Three drawers in an outdoor bench each slide on a pair of strips. This is the left one, fixed to a partition. Depths are from the rear face of the front frame; heights are from the sliding level.

- The partition offers two flat uprights, 40 mm wide and 20 mm thick, centred at depths of 20 and 430 mm. The back of the bench is at 450 mm.
- The drawer's side is 12 mm thick, and its outer face runs 8 mm from the partition. It needs 2 mm of play sideways.
- The shut drawer must stop with the rear end of its side at 416 mm.
- A stop block for the drawer below bears against the underside, at -33 mm.
- Load: about 40 N down, and 15 N up from the drawer below as it tips.
- Sliding must stay easy in damp and grit.
- 9,000 a year.

One strip can carry, guide and stop the drawer. I make it from spruce as an L-section 450 mm long. A ledge 27 mm wide carries the drawer's side, and a lip 6 mm thick and 10 mm high guides it. The lip fills the 8 mm beside the drawer except for the 2 mm of play.

The body is 33 mm deep below the ledge, so its underside meets the stop block.

An 8 mm hole in the ledge, 30 mm from the rear end, takes a dowel as the rear stop. The dowel's front face then stands at 416 mm.

Two 50 mm screws pass through 33 mm of strip and bite 17 mm into the uprights, which are 20 mm thick, so they do not break through. Glue backs them up.

The step is routed along the grain. Wax over the stain keeps the friction down and can be renewed.

CAD program (OpenSCAD, mm):

```openscad
// Left runner. Its origin lies at the rear end, where the ledge meets the lip that guides the drawer.

$fn = 96;

DEPTH = 495;
W = 33;  // face and thickness of the frame stock
T = 20;
SCREW = 3.5;
CLEAR = 4;
DOWEL = 8;
DOWEL_L = 30;
OVERHANG = 2.5;
REAR_Y = DEPTH - 2 * OVERHANG;
BACK_IN = REAR_Y - T;
BAY_W = 420;
DIVIDER_W = 40;
FRONT_T = 16;
DRAWER_GAP = 2;
WALL = 12;
BOX_W = 404;
BOX_L = 420;
RUNNER_LEDGE = 27;
RUNNER_LIP_H = 10;
RUNNER_LIP = (BAY_W - BOX_W) / 2 - DRAWER_GAP;
RUNNER_SCREW_Y = [T + DIVIDER_W / 2, BACK_IN - DIVIDER_W / 2];
STOP_IN = DRAWER_GAP + WALL / 2;
IN_STOP_Y = FRONT_T + BOX_L + DOWEL / 2;

length = BACK_IN - T;
eps = 0.01;

module profile() {
    polygon([
        [RUNNER_LEDGE, -W],
        [-RUNNER_LIP, -W],
        [-RUNNER_LIP, RUNNER_LIP_H],
        [0, RUNNER_LIP_H],
        [0, 0],
        [RUNNER_LEDGE, 0]
    ]);
}

// countersunk hole that goes up from z = 0
module screw_hole(depth) {
    translate([0, 0, -eps]) {
        cylinder(h = depth + eps, d = CLEAR);
        cylinder(h = SCREW + eps, r1 = SCREW + eps, r2 = 0);
    }
}

difference() {
    rotate([90, 0, 0])
        linear_extrude(length)
            profile();

    for (y = RUNNER_SCREW_Y)
        translate([RUNNER_LEDGE, y - BACK_IN, -W / 2])
            rotate([0, -90, 0])
                screw_hole(RUNNER_LEDGE + RUNNER_LIP + 1);

    translate([STOP_IN, IN_STOP_Y - BACK_IN, -DOWEL_L / 2])
        cylinder(h = DOWEL_L / 2 + eps, d = DOWEL);
}
```
